A robotic mower's drive wheel needs its axle. Positions are measured outward from the gearbox's back:

- 608 bearing (8 mm bore): 5 to 12
- gear, 12 mm bore with one flat, 10.5 across: 13 to 30
- 6001 bearing (12 mm bore): 32 to 40
- lip seal for a 12 mm shaft: 42 to 49
- plastic wheel hub, 12.1 mm bore with one flat, 10.6 across: 51 to 75
- washer 4 mm thick and an M8 lock nut 9.2 high beyond it
- inside of the wheel's cap: 92.5

The worst shock is 310 N, square to the axle, at 70.5 mm. Torque peaks at 4 N m and reverses. Outside the seal it runs in wet grass and fertiliser. Quantity: 300,000 a year, two per mower.

I take the shock first. The bearings' middles are 27.5 mm apart and the load hangs 34.5 mm outside the second, so the bending moment there is 310 x 34.5 = 10.7 N m. In a 12 mm round that is 63 MPa, and slightly less in the flatted gear seat. Stainless 303 yields at several times that, resists the wet end and cuts freely.

The shape is a stepped bar, turned in one chucking. A collar 15 mm across, from 30 to 32, stops the gear on one side and the main bearing on the other. The 8 mm journal's shoulder locates the small bearing.

Two flats are milled afterwards, for gear and wheel. The wheel's flat starts at 51, and the ledge left there is what the hub is clamped against. That ledge is a sliver of under 8 mm²: the hub's plastic, at some 80 MPa, yields there from about 600 N, which an M8 nut reaches at roughly 1 N m. So the 12 mm part ends at 74.9, only 0.1 short of the hub's face: the nut nips the hub by that much, then its washer lands on the steel shoulder, which takes the rest. After a relief groove the M8 thread runs to 90, past the nut and clear of the cap.

The part in build123d (millimetres):

```python
"""Axle."""

import math
from build123d import *

def tan(degrees):
    return math.tan(math.radians(degrees))


DRAFT = 1
FRONT = Plane.XZ
AXLE_D, AXLE_FLAT, AXLE_STEPS = 12, 10.5, (5, 12, 30, 32, 51, 74.9, 90)  # journal, gear, collar, bearing and seal, wheel, thread
AXLE_JOURNAL, AXLE_COLLAR, AXLE_THREAD, THREAD_RELIEF = 8, 15, (8, 1.25), (6.4, 2)


def rect(x0, x1, y0, y1, r=0):
    return [(x0, y0, r), (x1, y0, r), (x1, y1, r), (x0, y1, r)]


def sketch(corners, z=0.0, grow=0.0, on=Plane.XY):
    """The face inside an outline, grown all round, at height z over a plane."""
    points = [Vector(p[0], p[1], z) for p in corners]
    count, runs = len(points), []
    hand = math.copysign(1, sum(points[k - 1].cross(points[k]).Z for k in range(count)))
    for k, point in enumerate(points):
        into, out = (point - points[k - 1]).normalized(), (points[(k + 1) % count] - point).normalized()
        turn = math.atan2(into.cross(out).Z, into.dot(out))
        outward = Vector(into.Y + out.Y, -into.X - out.X).normalized() * hand
        point = point + outward * (grow / math.cos(turn / 2))
        if len(corners[k]) > 2 and corners[k][2]:
            bulge = math.copysign(1, turn * hand)
            r = max(corners[k][2] + grow * bulge, 0.3)
            reach = r * abs(math.tan(turn / 2))
            runs.append((point - into * reach, point - outward * (bulge * r * (1 / math.cos(turn / 2) - 1)), point + out * reach))
        else:
            runs.append((point,))
    edges = []
    for k, run in enumerate(runs):
        if len(run) > 1:
            edges.append(Edge.make_three_point_arc(*run))
        edges.append(Edge.make_line(run[-1], runs[(k + 1) % count][0]))
    return on * Face(Wire(edges))


def ruled(*faces):
    return Solid.make_loft([face.outer_wire() for face in faces], ruled=True)


def drafted(corners, z0, z1, draft=DRAFT, grow=0.0, on=Plane.XY):
    """The two sketches of a drafted wall: true to the outline at z0, narrower toward z1."""
    return [sketch(corners, z0, grow, on), sketch(corners, z1, grow - abs(z1 - z0) * tan(draft), on)]


def prism(corners, z0, z1, draft=DRAFT, grow=0.0, r=0, on=Plane.XY):
    """A drafted block; r rounds the rim of its z1 end."""
    if draft:
        solid = ruled(*drafted(corners, z0, z1, draft, grow))
    else:
        solid = Solid.extrude(sketch(corners, z0, grow), (0, 0, z1 - z0))
    if r:
        solid = solid.fillet(r, solid.edges().group_by(Axis.Z)[-1 if z1 > z0 else 0])
    return on * solid


def half_section(corners):
    """The (radius, z) sketch of a round body."""
    return sketch(corners, on=FRONT)


def cut(solids):
    add(solids, mode=Mode.SUBTRACT)


journal, seat, collar, bearing, wheel, thread, end = AXLE_STEPS
r, small, big, screw, neck = (d / 2 for d in (AXLE_D, AXLE_JOURNAL, AXLE_COLLAR, AXLE_THREAD[0], THREAD_RELIEF[0]))
relief = thread + THREAD_RELIEF[1]
with BuildPart() as axle:
    revolve(half_section([(0, journal), (small - 0.5, journal), (small, journal + 0.5), (small, seat), (r - 0.3, seat), (r, seat + 0.3), (r, collar), (big, collar), (big, bearing), (r, bearing),
                          (r, thread - 0.8), (r - 0.8, thread), (neck, thread), (neck, relief), (screw, relief), (screw, end - 1), (screw - 1, end), (0, end)]), Axis.Z)
    cut([prism(rect(-r, r, AXLE_FLAT - r, r + 1), a, b, 0) for a, b in ((seat, collar), (wheel, thread))])

result = axle.part
```
